The user winds a table fruit press by a cross bar through the head of its upright screw, with a soft grip on each end.

- Screw head: 30 mm in diameter, with a 16.5 mm cross hole. The bar must slide in it by hand, until a grip meets the head.
- Grips: 112 mm long, with a closed end and a bore 107 mm deep that is stretched over the bar. A soft ring inside, 13.6 mm in inner diameter and 4 mm wide, sits 7 mm from the bar's end and needs something to catch in.
- With the bar centred, the middles of the grips must be at least 400 mm apart.
- Force: 100 N on each grip, in opposite directions. 200 N must not bend the bar, even when it is slid fully to one side.
- The press is carried about, so weight counts.
- Wet hands, damp sheds. 3,000 a year.

The hole takes a 16 mm bar with 0.5 mm of play. At 505 mm long it puts the grips' middles 403 mm apart.

The worst case is the bar slid over, with one hand 317 mm out from the head. 200 N there gives 63 N·m. Steel tube of S355, 16 mm outside with a 2.5 mm wall, has a section modulus of 312 mm³, so it sees 203 MPa against a yield of 355. In normal use it is about 60. A solid bar would be stronger than needed and weigh 0.8 kg instead of 0.42, so I take the tube.

Near each end, centred 7 mm in, runs a groove 5 mm wide and 14.6 mm in diameter for the grip's ring. It leaves 1.8 mm of wall, where there is hardly any bending.

The ends are chamfered 0.5 mm so that the grips start easily. Facing, chamfer and groove are one lathe program, run on each end. Bright zinc keeps off rust and lets the bar slide.

CAD program (FreeCAD, mm):

```python
"""Handle bar."""

import FreeCAD as App
import Part
from FreeCAD import Vector

EDGE = 0.5  # broken edges
SIDES = (-1, 1)
BAR_D = 16
BAR_L = 505
BAR_WALL = 2.5
CATCH_D, CATCH_W, CATCH_FROM_END = 14.6, 5, 7  # groove in each end of the bar

bar = Part.makeCylinder(BAR_D / 2, BAR_L, Vector(0, 0, -BAR_L / 2))
bar = bar.makeChamfer(EDGE, [e for e in bar.Edges if isinstance(e.Curve, Part.Circle)])
bar = bar.cut(Part.makeCylinder(BAR_D / 2 - BAR_WALL, BAR_L, Vector(0, 0, -BAR_L / 2)))

catches = []
for s in SIDES:
    base = Vector(0, 0, s * (BAR_L / 2 - CATCH_FROM_END) - CATCH_W / 2)
    ring = Part.makeCylinder(CATCH_D / 2 + BAR_WALL, CATCH_W, base)
    catches.append(ring.cut(Part.makeCylinder(CATCH_D / 2, CATCH_W, base)))

result = bar.cut(catches)
Part.show(result)
```
